- Connects a palletizing robot's last reducer to the customer's gripper.
- Gripper side: ISO 9409-1-125-6-M10, with an 80 mm pilot bore and a 10 mm dowel.
- Reducer side: output face 37 mm above the tool face, 124 mm in diameter, with six M10 threads on a 102 circle and, on the same circle, a reamed 8 mm hole for a diamond pin that is pressed into the flange. The reducer's fixed case, 148 mm across, begins 4 mm above that output face, and the flange must turn clear of it.
- Angles from the tool dowel, anticlockwise seen from the reducer: tool threads from 30°, reducer threads from 15°, each every 60°; locating pin at 45°.
- Old grease leaves the reducer at its centre and must have a way out that can be shut. Round it, a 70 × 2 mm O-ring in the reducer's face seals the joint.
- A 6 mm gauge pin must find the zero position from the side, at 90°, 28 mm above the tool face.
- Load: 165 kg; torque 1,450 N·m at peak.
- Grippers are changed often. 150 a year.

Repeated gripper changes wear threads, so the flange is tempered 42CrMo4, turned from bar and blackened. It is a solid disc, 148 across and 40 high. The standard's outside diameter is 160, so grippers must centre in the pilot bore and not on the rim.

On top, a recess 3 deep centres it on the reducer's 124 mm output. Below, the 80 mm pilot is 8 deep. The 37 mm between the two faces leaves room for tool threads 16 deep that stay blind, so no grease escapes through them.

Six M10 screws of class 12.9 hold it to the reducer. At about 38 kN each they grip 6 × 38 × 0.15 × 51 = 1,740 N·m, above the 1,450 peak. Their heads sit in counterbores 16 deep, 6 below the tool face, so any gripper plate lies flat.

The grease outlet is a central hole, tapped M10×1 for a plug, in the floor of the pilot. A reamed 6 mm hole in the rim takes the gauge pin. It sets the depth of the tool threads. For threads 18 deep the tapping drill goes in 22.5 mm, and at 90° its point ends only 0.2 mm from the gauge hole, so a drill that runs slightly deep breaks through. At 16 deep, still 1.6 diameters, the drill stops at 20.5 mm; this leaves a wall of 2 mm, and room for an ordinary tap.

The model, in CadQuery:

```python
"""Tool flange."""

import math
import cadquery as cq

LEAD_IN = 0.8  # chamfer on the rim's edges and at the mouths of pilot and recess
PLAY = 0.04  # added to the recess's diameter, so that it slides over the reducer's output
DRILL_POINT = 118
PITCH = 1.5  # M10, ISO 261 coarse
CLEAR = 11  # M10, ISO 273 medium
ZERO_GAUGE = (6, 10)
REDUCER_OUTPUT = 124
FLANGE_D, FLANGE_HIGH, FLANGE_RECESS, FLANGE_SCREW_CIRCLE = 148, 40, 3, 102
TOOL_CIRCLE, TOOL_PILOT, TOOL_DOWEL = 125, (80, 8), 10  # ISO 9409-1-125-6-M10
FLANGE_COUNTERBORE = (17.5, 16)


def polar(radius, angle):
    return radius * math.cos(math.radians(angle)), radius * math.sin(math.radians(angle))


def circle_of(diameter, count, start=0):
    return [polar(diameter / 2, start + 360 * k / count) for k in range(count)]


def turned(*profile):
    """A body of revolution about z through corners (radius, z)."""
    return cq.Workplane("XZ").polyline(profile).close().revolve(360, (0, 0, 0), (0, 1, 0))


UP = (0, 0, 1)
DOWN = (0, 0, -1)
PLUS_Y = (0, 1, 0)


def drilled(at, out, d, depth, mouth):
    """The metal that a drill takes out, below a mouth with corners (radius, z)."""
    point = -depth - d / 2 / math.tan(math.radians(DRILL_POINT / 2))
    tool = turned((0, 0.5), *mouth, (d / 2, mouth[-1][1]), *([(d / 2, -depth)] if depth > -mouth[-1][1] else []), (0, point))
    return cq.Workplane(obj=tool.val().moved(cq.Plane(origin=at, normal=out).location))


def tapped(at, out, size, thread, pitch, depth=None):
    mouth = [(size / 2, 0.5), (size / 2, -thread)]
    return drilled(at, out, size - pitch, depth or thread + 3 * pitch, mouth)


def dowelled(at, out, size, depth):
    wide, sink = size / 2, (size + 1) / 2
    mouth = [(sink, 0.5), (sink, 0), (wide, wide - sink), (wide, -depth - 1)]
    return drilled(at, out, size - 0.3, depth + 1, mouth)


FLANGE_SCREWS, FLANGE_DOWEL = circle_of(FLANGE_SCREW_CIRCLE, 6, 15), polar(FLANGE_SCREW_CIRCLE / 2, 45)
FLANGE_FLOOR = FLANGE_HIGH - FLANGE_RECESS
rim, pilot, recess = FLANGE_D / 2, TOOL_PILOT[0] / 2, (REDUCER_OUTPUT + PLAY) / 2

# the tool face is z = 0
result = turned(
    (pilot + LEAD_IN, 0),
    (rim - LEAD_IN, 0),
    (rim, LEAD_IN),
    (rim, FLANGE_HIGH - LEAD_IN),
    (rim - LEAD_IN, FLANGE_HIGH),
    (recess + LEAD_IN, FLANGE_HIGH),
    (recess, FLANGE_HIGH - LEAD_IN),
    (recess, FLANGE_FLOOR),
    (0, FLANGE_FLOOR),
    (0, TOOL_PILOT[1]),
    (pilot, TOOL_PILOT[1]),
    (pilot, LEAD_IN),
)

for x, y in circle_of(TOOL_CIRCLE, 6, 30):
    result = result.cut(tapped((x, y, 0), DOWN, 10, 16, PITCH))
result = result.cut(dowelled((TOOL_CIRCLE / 2, 0, 0), DOWN, TOOL_DOWEL, 12))  # at 16, the drill stays 2 clear of the gauge hole

screws = cq.Workplane("XY").pushPoints(FLANGE_SCREWS)
result = result.cut(screws.circle(CLEAR / 2).extrude(FLANGE_FLOOR + 1))
result = result.cut(screws.circle(FLANGE_COUNTERBORE[0] / 2).extrude(FLANGE_COUNTERBORE[1]))
result = result.cut(dowelled((*FLANGE_DOWEL, FLANGE_FLOOR), UP, 8, 11))

# A grease passage, tapped M10x1 at its mouth.
result = result.cut(tapped((0, 0, TOOL_PILOT[1]), DOWN, 10, 12, 1, FLANGE_FLOOR - TOOL_PILOT[1] + 1))
result = result.cut(dowelled((0, FLANGE_D / 2, FLANGE_HIGH - 12), PLUS_Y, *ZERO_GAUGE))
```
